- A removable cover for the service opening in the roof of a heated, exhausted laboratory chamber. It carries two fans and comes off with them.
- Datum: centre of the opening, x to the right, y to the rear.
- Opening: 608 x 288 mm. M4 nuts in the rim at x = 0 and ±316, y = ±156.
- Exhaust fan at (-205, -16), with a hose collar on top. Intake fan at (215, 4), with a heater hung below it.
- Both fans: 110 mm square, 106 mm bore, 40 mm hub, four M4 screws on a 95 mm square.
- Hanging load: 1.0 kg in all, 0.7 kg of it at the intake, with 5 g knocks in transport.
- No finger may reach a rotor from above.
- It needs an earth connection, and people lift it with bare hands.
- 100 needed yearly.

A flat sheet is enough here. The intake's 7 N in the middle of a 288 mm span bends 1.5 mm steel by about 0.15 mm, before the slots are counted. The panel is laser cut from DC01 and powder coated, with no bends.

At 652 x 332 mm it laps the rim by 22 mm all round, which leaves room for the six 4.5 mm screw holes. The fan guards are cut into the panel itself. Each has five rings of slots 4 mm wide with 3.5 mm webs, at radii from 19 to 49 mm. They open about 3,900 mm², 44% of the fan's bore. Four rings of 6 mm slots would open about 4,600 mm², but wouldn't keep a fingertip off the rotor: behind a 6 mm slot ISO 13857 asks for 10 mm, and the intake's rotor starts 2 mm under the panel, 3.5 mm below its top. Behind a 4 mm slot 2 mm is enough. Four 4.5 mm holes on the 95 mm square take each fan's screws.

A 4 mm hole behind the fans takes a pressed-in earth stud. The outer edges and the slots are broken by 0.3 mm before coating, because hands hold the panel there.

The model, in FreeCAD:

```python
"""Roof panel. The opening's centre is at y = 299, and the panel's underside at z = 0."""

import math

import FreeCAD as App
import Part
from FreeCAD import Vector

UP = Vector(0, 0, 1)
BOTH = (-1, 1)
CLEAR = {3: 3.4, 4: 4.5, 5: 5.5, 6: 6.6, 8: 9}  # ISO 273 medium


def square(pitch):
    return [(a * pitch / 2, b * pitch / 2) for a in BOTH for b in BOTH]


SHEET = 1.5
BEND = 2 * SHEET  # edges up to this length are not broken
EDGE_BREAK = 0.3  # brushed on the panel's cut edges before it is coated
ROOF_BOND = (40, 390)
ROOF_PANEL_Y = 299
ROOF_PANEL = (652, 332)
ROOF_SCREWS = [(x, ROOF_PANEL_Y + b * 156) for x in (-316, 0, 316) for b in BOTH]
EXHAUST_XY = (-205, 283)
INTAKE_XY = (215, 303)
FAN_PITCH = 95
GRILLE_RADII, GRILLE_SLOT, GRILLE_WEB = (19, 26.5, 34, 41.5, 49), 4, 3.5  # a wider slot would let a fingertip reach the rotor, ISO 13857


def break_edges(panel, size):
    """Breaks the cut edges of a panel. Round holes stay square, for their clinch parts and screw heads."""
    cut = [edge for edge in panel.Edges if edge.Length > BEND and len(edge.Vertexes) == 2]
    return panel.makeChamfer(size, cut)


def hole(x, y, radius):
    return Part.makeCylinder(radius, SHEET, Vector(x, y, 0))


def arc_slot(x, y, radius, start, end, width):
    """A round-ended slot along an arc about (x, y), with its angles in degrees."""

    def point(r, angle, along=0):
        c, s = math.cos(math.radians(angle)), math.sin(math.radians(angle))
        return Vector(x + r * c - along * s, y + r * s + along * c, 0)

    half = width / 2
    inner, outer = radius - half, radius + half
    middle = (start + end) / 2
    arcs = [
        Part.Arc(point(outer, start), point(outer, middle), point(outer, end)),
        Part.Arc(point(outer, end), point(radius, end, half), point(inner, end)),
        Part.Arc(point(inner, end), point(inner, middle), point(inner, start)),
        Part.Arc(point(inner, start), point(radius, start, -half), point(outer, start)),
    ]
    return Part.Face(Part.Wire([arc.toShape() for arc in arcs])).extrude(UP * SHEET)


def grille(x, y):
    """Rings of slots over a fan, and its four screw holes."""
    slots = []
    for radius in GRILLE_RADII:
        spare = math.degrees((GRILLE_SLOT + GRILLE_WEB) / 2 / radius)
        for quarter in range(45, 360, 90):
            slots.append(arc_slot(x, y, radius, quarter + spare, quarter + 90 - spare, GRILLE_SLOT))
    return slots + [hole(x + dx, y + dy, CLEAR[4] / 2) for dx, dy in square(FAN_PITCH)]


edge_break = EDGE_BREAK

width, depth = ROOF_PANEL
panel = Part.makeBox(width, depth, SHEET, Vector(-width / 2, ROOF_PANEL_Y - depth / 2, 0))
panel = panel.makeFillet(3, [e for e in panel.Edges if e.BoundBox.ZLength > SHEET / 2])

openings = [hole(x, y, CLEAR[4] / 2) for x, y in ROOF_SCREWS]
openings.append(hole(*ROOF_BOND, 2))
for x, y in (EXHAUST_XY, INTAKE_XY):
    openings += grille(x, y)
panel = panel.cut(openings)

result = break_edges(panel, edge_break)
Part.show(result)
```
